A 10 kg battery is lowered into a drone between two frame beams, and one identical guide on each beam must lead it onto its contacts. These accept it up to 0.7 mm off lengthwise and 0.9 mm across. Heights are from the beam's centre line. The beam's inner face has M5 threads at heights ±18 mm and its top is at 30 mm; the battery's flank stands 15 mm from that face. On the flank is a rib 36 mm wide, from height −26 to 66 mm, whose face is 3.8 mm from the beam. Its long edges are bevelled by 1 mm, and over its lowest 12 mm it narrows to 28 mm and its face slopes back by 3 mm. A groove 12 mm wide and 6 mm deep runs down the rib past the screws. An index plunger with an M12 × 1.5 thread 20 mm long must push its 6 mm pin into a hole in the rib at height 54 mm. In a hard landing each guide carries 98 N. Users work with wet gloves. Annual quantity: 4,000.

The guide is a channel with a floor, moulded in glass-filled nylon, which is stiff and slides well against the battery's case. It is symmetrical, so one mould serves both sides.

The channel is 37 mm wide, which leaves 0.5 mm each side of the rib, and its 3 mm back leaves 0.8 mm across. That is tight enough to find the contacts. Above the rib's height the mouth widens by 6 mm a side over 20 mm, and the front edges of its walls slope away from the battery, so a gloved user need not aim along the beam. Across, a square top edge on the back would catch the rib of a battery more than 3.8 mm off toward a beam (0.8 mm of play and the 3 mm slope of the rib's foot). Between the walls that edge therefore has a bevel of 2.5 mm at 45° on the battery's side, and the rib slides in from up to 6.3 mm off. The channel walls end 14 mm from the beam, 1 mm clear of the battery's flank. The floor takes the 98 N.

The plunger needs 20 mm of thread, far more than the back's thickness. A 20 mm boss therefore reaches 17 mm outward behind the back. At height 54 mm its lower edge is well above the beam's top. Two 5.5 mm holes take the screws, whose heads run in the rib's groove.

The part in build123d (millimetres):

```python
"""Battery guide."""

import math
from build123d import *

GUIDE_SCREWS = (-18, 18)
RIB_W = 36
RIB_Z = (-26, 66)
GUIDE_WALL, GUIDE_DEPTH, GUIDE_PLAY, GUIDE_TOP, GUIDE_FLARE = 3, 14, (0.5, 0.8), 86, 6  # play lengthwise and across
LATCH_Z = 54
LATCH_D = 12
LATCH_L = 20
WALL_R = 1.5
TOP_BEVEL = 2.5  # leads the rib in when the battery is off toward a beam
CUT = Mode.SUBTRACT
sin, cos, tan = (lambda a, f=f: f(math.radians(a)) for f in (math.sin, math.cos, math.tan))


def profile(points):
    """A half section of (radius, height) points, to be revolved about z; a third number rounds that corner."""
    section = Face(Wire.make_polygon([(r, 0, z) for r, z, *_ in points]))
    for r, z, radius in (point for point in points if len(point) == 3):
        section = section.fillet_2d(radius, section.vertices().sort_by_distance((r, 0, z))[:1])
    return section


def post(d, z0, z1, draft=0.0):
    """A round boss or pin that is d across at z0 and narrows by its draft toward z1."""
    place, high = Plane((0, 0, z0), z_dir=(0, 0, z1 - z0)), abs(z1 - z0)
    return Solid.make_cone(d / 2, d / 2 - high * tan(draft), high, place) if draft else Solid.make_cylinder(d / 2, high, place)


def boss(d, top, foot, root):
    """A round boss that is d across at its top, with a degree of draft and a fillet into the wall that it stands on."""
    r, sunk = d / 2 + abs(top - foot) * tan(1), foot + math.copysign(0.5, foot - top)
    return Solid.revolve(profile([(0, top), (d / 2, top), (r, foot, root), (r + root + 0.5, foot), (r + root + 0.5, sunk), (0, sunk)]), 360, Axis.Z)


def creases(body, where):
    """The sharp edges of a body whose middles lie where this says."""
    sides = {}
    for face in body.faces():
        for edge in face.edges():
            sides.setdefault(edge, []).append(face.normal_at(edge @ 0.5))
    return [edge for edge, normals in sides.items() if len(normals) == 2 and normals[0].get_angle(normals[1]) > 30 and where(edge @ 0.5)]


def guide_moulding():
    """A channel for the battery's rib, with a floor, a flared mouth and a boss for the latch; y is up and z points at the battery."""
    half, (low, high) = RIB_W / 2 + GUIDE_PLAY[0], RIB_Z

    def funnel(x, y):
        side = [(x, y), (x, high), (x + GUIDE_FLARE, GUIDE_TOP), (x + GUIDE_FLARE, GUIDE_TOP + 5)]
        return [*side, *((-a, b) for a, b in side[::-1])]

    with BuildPart() as part:
        with BuildSketch():
            Polygon(*funnel(half + 3.5, low - 4), align=None)
        extrude(amount=GUIDE_DEPTH, taper=1)
        with BuildSketch(Plane.XY.offset(GUIDE_WALL)):
            Polygon(*funnel(half, low), align=None)
        extrude(amount=GUIDE_DEPTH, taper=-0.6, mode=CUT)
        fillet(creases(part.part, lambda at: abs(at.Z - GUIDE_WALL) < 0.1 and at.Y < GUIDE_TOP + 4 or abs(at.Y - low) < 1 and at.Z < GUIDE_DEPTH - 1), WALL_R)
        split(bisect_by=Plane((0, GUIDE_TOP, 0), z_dir=(0, cos(2), sin(2))), keep=Keep.BOTTOM)
        split(bisect_by=Plane((0, high, GUIDE_DEPTH), z_dir=(0, GUIDE_FLARE, GUIDE_TOP - high)), keep=Keep.BOTTOM)  # these ramps centre the pack across
        with BuildSketch(Plane((0, GUIDE_TOP, GUIDE_WALL - TOP_BEVEL), x_dir=(1, 0, 0), z_dir=(0, 1, 1))):  # bevels the back's top edge between the walls' fillets
            Rectangle(2 * half + 6, 4 * TOP_BEVEL)
        extrude(amount=TOP_BEVEL, taper=-1, mode=CUT)
        with Locations((0, LATCH_Z)):
            add(boss(LATCH_D + 8, GUIDE_WALL - LATCH_L, 0, WALL_R))
            add([post(LATCH_D - 2, 0, z, -0.6) for z in (GUIDE_WALL - LATCH_L, GUIDE_WALL)], mode=CUT)
        with Locations(*[(0, y) for y in GUIDE_SCREWS]):
            add(post(5.5, 0, GUIDE_WALL), mode=CUT)
    return part.part


with BuildPart() as part:
    add(guide_moulding())
    with Locations((0, LATCH_Z)):
        add(post(LATCH_D, GUIDE_WALL - LATCH_L, GUIDE_WALL), mode=CUT)

result = part.part
```
